Needed: the lower bar of a table's right-hand folding brace, 20,000 a year. It must also carry the stop that locks the brace.

Datum: the 8 mm bolt in the leg, and the bar's middle plane there. The table-top anchor is 408.8 mm from the bolt when the table is open. The upper bar, 20 x 4 mm and 196 mm between centres, hangs from it. Its middle plane is 18.35 mm outboard of ours.

At the elbow, a washer and springs fill 2.8 mm between the two bars' faces. A rivet comes through from the upper bar, and its 4.5 mm tail is set on ours.

A hand presses the elbow past straight. It must stop 3 to 4 degrees beyond and sit there without rattle. The locked brace takes 380 N in compression. Rain, frost and bare hands are to be expected.

To sit tight, the straightened brace is 0.25 mm longer than its span: 408.8 + 0.25 - 196 gives 213 mm between this bar's holes.

The bar is 20 x 4 mm DC01 steel. It has to step outboard by 18.35 - 4 - 2.8 = 11.55 mm, which it does in a 35 degree crank starting 31 mm from the bolt, beyond the bolt's head. The thrust bends the bar most just past the crank, to about 95 MPa.

The stop is the bar's own end. It runs 35 mm past the elbow and folds into a U-shaped clasp round the upper bar. The clasp's floor is 2 mm beyond that bar's edge, so it meets it at 3.3 degrees. It is 9.6 mm wide inside, which leaves 2.8 mm on each side of the 4 mm bar.

A progressive die pierces, trims and bends it, all at 4 mm inside radius except the clasp's 2 mm. The holes are 8.3 mm for the bolt and 4.8 mm for the rivet tail. Bare DC01 rusts in the rain, so the bent bar is deburred for bare hands and then powder coated; the 0.3 mm of play in each hole leaves room for the coat.

CAD program (CadQuery, mm):

```python
"""Right cranked bar."""

from math import hypot, radians, tan
import cadquery as cq

RAIL_W = 15
RAIL_X = 552.5
ANCHOR_AT = 872
PIVOT_DEPTH = 22
HINGE_AT, HINGE_DEPTH = 1148, 24
SPACER_L = 15
STANDOFF_L = 33.5
BOLT_HOLE = 8.3
WASHER_T = 1.6
PLAY = 0.3
END_PLAY = 1
SHOULDER_L = 4.5
RIVET_TAIL_D = 4.5
SQUARE = 40
HOLE_OFFSET = 7
LEG_DROP = 293
CAP_W = 44
UPRIGHT_X = RAIL_X - RAIL_W / 2 - END_PLAY - SPACER_L - CAP_W / 2
STEP_X = SQUARE / 2 + SPACER_L + PLAY + RAIL_W / 2
LINK_X = UPRIGHT_X - STEP_X
BAR_W, BAR_T, BAR_END, BAR_R = 20, 4, 11, 9.5
STRAIGHT_CENTRES, TAIL, CRANK_AT, CRANK_ANGLE = 196, 35, 31, 35
CLASP_L, CLASP_R, CLASP_DEPTH = 15, 2, 16
ELBOW_WASHER_T = 1.6
DISC_FITTED = 0.6
TOGGLE = 0.25  # the straight brace is this much too long, so that it fills its span when past centre
ELBOW_GAP = ELBOW_WASHER_T + 2 * DISC_FITTED
CLASP_GAP = BAR_T + 2 * ELBOW_GAP
STRAIGHT_X = RAIL_X - RAIL_W / 2 - STANDOFF_L - WASHER_T - SHOULDER_L / 2
CRANKED_X = LINK_X + RAIL_W / 2 + SPACER_L + 2 * PLAY + BAR_T / 2
CRANK = STRAIGHT_X - BAR_T - ELBOW_GAP - CRANKED_X
CRANK_RUN = CRANK / tan(radians(CRANK_ANGLE))
BRACE_SPAN = hypot(HINGE_DEPTH + LEG_DROP - PIVOT_DEPTH, HINGE_AT + HOLE_OFFSET - ANCHOR_AT)
CRANKED_CENTRES = BRACE_SPAN + TOGGLE - STRAIGHT_CENTRES

tip = CRANKED_CENTRES + TAIL

# A strip seen on edge, bent to an inside radius of one thickness.
half = BAR_T / 2
mitre = half * tan(radians(CRANK_ANGLE / 2))
low, high = CRANK_AT, CRANK_AT + CRANK_RUN
near = cq.selectors.NearestToPointSelector
bar = (
    cq.Workplane("XZ")
    .polyline(
        [
            (half, -BAR_END),
            (half, low - mitre),
            (CRANK + half, high - mitre),
            (CRANK + half, tip),
            (CRANK - half, tip),
            (CRANK - half, high + mitre),
            (-half, low + mitre),
            (-half, -BAR_END),
        ]
    )
    .close()
    .extrude(BAR_W / 2, both=True)
    .edges("|Y")
    .edges(near((half, 0, low - mitre)) + near((CRANK - half, 0, high + mitre)))
    .fillet(BAR_T)
    .edges("|Y")
    .edges(near((-half, 0, low + mitre)) + near((CRANK + half, 0, high - mitre)))
    .fillet(2 * BAR_T)
    .faces("<Z")
    .edges("|X")
    .fillet(BAR_R)
)

clasp_plane = cq.Plane(origin=(CRANK + (BAR_T + CLASP_GAP) / 2, -BAR_W / 2 - CLASP_R - BAR_T, tip))
clasp = (
    cq.Workplane(clasp_plane)
    .rect(CLASP_GAP + 2 * BAR_T, CLASP_DEPTH, centered=(True, False))
    .extrude(-CLASP_L)
    .edges("|Z and <Y")
    .fillet(CLASP_R + BAR_T)
)
pocket = (
    cq.Workplane(clasp_plane)
    .center(0, BAR_T + CLASP_DEPTH)
    .rect(CLASP_GAP, 2 * CLASP_DEPTH)
    .extrude(-CLASP_L)
    .edges("|Z")
    .fillet(CLASP_R)
)
bar = bar.union(clasp.cut(pocket))

for z, d in (0, BOLT_HOLE), (CRANKED_CENTRES, RIVET_TAIL_D + PLAY):
    bar = bar.cut(cq.Workplane("YZ", origin=(0, 0, z)).circle(d / 2).extrude(2 * CRANK, both=True))

result = bar
```
